Before the housing is shrunk on, twelve loose wound teeth must stay together as one stator that can be lifted and soldered. One of these pieces goes on each end.
- Each tooth has a 2.5 mm hole through its 55 mm stack, at 58.5 mm from the motor's axis; the holes are 30 degrees apart.
- Insulating end caps reach out to radius 57.0 mm.
- One end of the stator slides into a housing bore of 122 mm, and nothing may touch there.
- The housing is at 200 °C when it goes on.
- The piece stays in the motor, cast in epoxy, close to live coils, at up to 130 °C.
- It is pushed on by hand, with no loose fasteners.
- 8,000 a year.

A flat ring with twelve pegs does the job in one push, and crush ribs on three of the pegs keep it on. It has to insulate and to survive contact with a housing at 200 °C, so it is moulded in PPS-GF40, which melts well above that.

The ring lies between the end caps and the housing: 114.4 mm inside and 121 outside, which leaves 0.2 mm to the caps and 0.5 mm to the bore. It is 3 mm high, enough for handling, since the housing takes over the load.

The pegs are 2.3 mm thick in 2.5 mm holes, so that twelve of them enter together despite small errors of pitch. They are 6 mm long with a chamfered tip. Plain pegs alone are 0.2 mm loose and nothing else holds the ring: the lower one drops off when the stator is lifted, and its teeth can then slip apart. So every fourth peg, three in all, has two lengthwise crush ribs, 2.6 mm across the pair, on the sides that face the neighbouring pegs. They run over the 4 mm next to the ring and slope off in the next 0.5 mm, so that the edge of the hole crushes them and does not shave them off; the last 1.5 mm stay 2.3 mm thick to lead in. A sharp rib crushed by 0.05 mm bears on a strip about 0.1 mm wide at some 150 MPa, or 15 N per mm of length. Six ribs of 4 mm, at a friction of 0.2, then take about 70 N to push in by hand, and hold more than the 32 N that the twelve wound teeth weigh; ribs on all twelve pegs would take nearly 300 N. This is an estimate, so measure the push and the grip on the first mouldings.

The gate would leave a stub on the rim, where the bore is close. I put it on a flat between two pegs, 0.8 mm under the rim, so a stub of 0.5 mm stays clear. The ring's sides have 1 degree of draft.

The part in FreeCAD (millimetres):

```python
"""Retaining ring. The flat for the gate lies between two pegs."""

import math
import FreeCAD as App
import Part
from FreeCAD import Vector

DRAFT = 1
GATE_FLAT = 0.8  # on the rim of a moulded ring: the gate's vestige, 0.5 at most, stays under the rim
TEETH = 12
TOOTH_PITCH = 360 / TEETH
PEG_R = 58.5
PEG_D = 2.3
PEG_L = 6
RIBBED_PEGS, RIB_D, RIB_L, RIB_SLOPE = 3, 2.6, 4, 12  # crush ribs on every fourth peg: size across the pair, length, and the taper of their ends
RING_ID, RING_OD, RING_H = 114.4, 121, 3


def tan(angle):
    return math.tan(math.radians(angle))


def rib_outline(crest, side, z):
    """A wire round a pair of ribs, on the peg at angle 0."""
    corners = [(0, crest), (-side, crest - side), (-side, side - crest), (0, -crest), (side, side - crest), (side, crest - side)]
    points = [Vector(PEG_R + x, y, z) for x, y in corners]
    return Part.makePolygon(points + points[:1])


lean = RING_H * tan(DRAFT)
ring = Part.makeCone(RING_OD / 2, RING_OD / 2 - lean, RING_H)
ring = ring.cut(Part.makeCone(RING_ID / 2, RING_ID / 2 + lean, RING_H))
ring = ring.makeFillet(0.6, [e for e in ring.Edges if e.CenterOfMass.z > RING_H - 0.01])

peg = Part.makeCylinder(PEG_D / 2, PEG_L, Vector(PEG_R, 0, -PEG_L))
peg = peg.makeChamfer(0.4, [e for e in peg.Edges if e.CenterOfMass.z < -PEG_L + 0.01])

# each pair is one bar through its peg, with a sharp edge toward both neighbours
crest = RIB_D / 2
ribs = rib_outline(crest, 1, -RIB_L)
bar = Part.Face(ribs).extrude(Vector(0, 0, RIB_L))
inset = tan(RIB_SLOPE)
slope = Part.makeLoft([ribs, rib_outline(crest - inset * math.sqrt(2), 1 - inset, -RIB_L - 1)], True, True)  # the ribs slope off into the peg
ribbed_peg = peg.fuse([bar, slope]).removeSplitter()

pegs = []
for i in range(TEETH):
    shape = ribbed_peg if i % (TEETH // RIBBED_PEGS) == 0 else peg
    pegs.append(shape.rotated(Vector(0, 0, 0), Vector(0, 0, 1), (i + 0.5) * TOOTH_PITCH))
part = ring.fuse(pegs).removeSplitter()

result = part.cut(Part.makeBox(2 * GATE_FLAT, RING_OD, RING_H + 2, Vector(RING_OD / 2 - GATE_FLAT, -RING_OD / 2, -1)))
Part.show(result)
```
